- Lower back of a serving robot's tray bay. It keeps dishes in and carries the radio receiver for the tables' call buttons.
- Datum: robot centre on the floor, y rearward.
- Side strips: outer faces at x ±214, with an M3 thread at y 112, z 384. Side covers press the wall against the strips, and their screws cross at y 112, z 316 and 450.
- Deck: top at z 296.
- Smoked panel above: lower edge at z 433 at the back (y 262), rising 0.29 per millimetre forward. A hand hold is cut up into this edge in the middle of the back, 138 wide at its foot and 37 high.
- Trays reach y 250, with corners of R140.
- Receiver: 60 × 40 × 6, at x 0, z 370, on the tray side.
- Hatch over it: floor 2.5 thick with its front at y 252; screws at (±64, 417), (±70, 409) and (±70, 373).
- Room: y up to 275.
- Leaning hands, spills; 2,000 a year.

The receiver must hear through its mount, so the wall is plastic and not sheet metal. It is one ABS moulding, 3 mm thick, bent like a U round the trays. Inner corners of R144 follow the trays', and the back's inner face at y 262 leaves 12 mm behind them.

It is drawn to the rear, and the sides close in slightly that way as draft. The top edge runs 3 mm under the panel's, except at the hand hold, where it lies open; it goes from about z 430 at the back to 477 at the front ends. It lies in one sloping plane, so the mould halves shut there on a plain face. But its corners are drawn square, and the halves meet at the inner one, so at the hand hold flash can stand where fingers hook over the edge. Along the hand hold the outer corner must be rounded by 1 mm in the mould, and the inner one scraped to a 0.5 mm chamfer after moulding.

The front ends go between strips and covers. Their screw places are slots open to the front, three a side. The wall slides in from behind over the line of the screws, and no hole has to be moulded across the pull. Six short bosses on the inside take the hatch's screws.

The part in CadQuery (millimetres):

```python
"""Rear wall."""

import cadquery as cq

WALL, THIN_WALL = 3, 2.5
DRAFT = 0.012  # rise over run, 0.7 degrees
SHUT_OFF = 0.06  # 3.4 degrees, for an edge where the halves of a mould shut on each other
DECK_Z = 296
PILLAR_X, STRIP_T = 212, 2
UPRIGHT_X = PILLAR_X + STRIP_T
LOWER_COVER_SCREWS = [(112, 316), (112, 450)]  # y, z: rear row
WALL_SCREW = (112, 384)
CABIN_Y = 262
CABIN_R = 144
WALL_FRONT_Y = 100
WALL_TOP, WALL_SLOPE = 430, 0.29  # at the back; it rises toward the pillars
WALL_RELIEF = (215.7, WALL_FRONT_Y, 126, 270, DECK_Z + 3)
HATCH_Y = 252
HATCH_SCREWS = [(hand * x, z) for x, z in ((64, 417), (70, 409), (70, 373)) for hand in (-1, 1)]
REAR = (0, 1, 0)


def relief(half_width, y, end_y, low, high):
    """Where a wall's edge runs along the pull, this takes a sliver off its inner corner toward the open end at y, so that the mould shuts there with a lean."""
    length = end_y - y
    narrowing = 2 * SHUT_OFF * length
    return (
        cq.Workplane("XZ", origin=(0, y, (low + high) / 2))
        .rect(2 * half_width, high - low)
        .workplane(offset=-length)
        .rect(2 * half_width - narrowing, high - low - narrowing)
        .loft(ruled=True)
    )


def across(profile):
    """A side profile (y, z) through the whole width."""
    return cq.Workplane("YZ").polyline(profile).close().extrude(300, both=True)


def boss(y, length, screw):
    """A cored boss for a thread-forming screw, from its seat toward the wall."""
    r, pilot_r = screw - 0.15, 0.4 * screw
    seat = cq.Vector(0, y, 0)
    body = cq.Solid.makeCone(r, r + DRAFT * length, length, seat, cq.Vector(*REAR))
    pilot = cq.Solid.makeCone(pilot_r, pilot_r - 0.01 * length, length, seat, cq.Vector(*REAR))
    return cq.Workplane(obj=body).cut(cq.Workplane(obj=pilot))


def wall_top(y):
    return WALL_TOP + WALL_SLOPE * (CABIN_Y - y)


def rear_wall_body(wall=0):
    """The U round the back of the trays, filled."""
    out, front = WALL + 0.08 - wall, WALL_FRONT_Y - 20
    x = UPRIGHT_X + out
    front_x = x + DRAFT * (CABIN_Y - CABIN_R - front)
    back_x = x - DRAFT * CABIN_R
    return (
        cq.Workplane("XY", origin=(0, 0, 280))
        .polyline([(front_x, front), (back_x, CABIN_Y + out), (-back_x, CABIN_Y + out), (-front_x, front)])
        .close()
        .extrude(220)
        .edges("|Z and >Y")
        .fillet(CABIN_R + out)
    )


def wall_slot(y, z, r):
    """An open slot for a screw, through both sides of the wall."""
    end = y + r + 0.1
    return (
        across([(90, z - r - 1.5), (end, z - r), (end, z + r), (90, z + r + 1.5)])
        .edges("|X and >Y")
        .fillet(r - 0.1)
    )


foot = DECK_Z + 0.1
wall = (
    rear_wall_body()
    .cut(rear_wall_body(WALL))
    .intersect(across([(WALL_FRONT_Y, foot), (270, foot + 2), (270, wall_top(270)), (WALL_FRONT_Y, wall_top(WALL_FRONT_Y))]))
)

# Open slots for the wall's own screws and the lower covers' rear screws
for y, z, r in [(*WALL_SCREW, 1.7), *((y, z, 2.1) for y, z in LOWER_COVER_SCREWS)]:
    wall = wall.cut(wall_slot(y, z, r))
wall = wall.cut(relief(*WALL_RELIEF))

hatch_boss = boss(HATCH_Y + THIN_WALL, CABIN_Y - HATCH_Y - 1, 2.9)
for x, z in HATCH_SCREWS:
    wall = wall.union(hatch_boss.translate((x, 0, z)))

result = wall
```
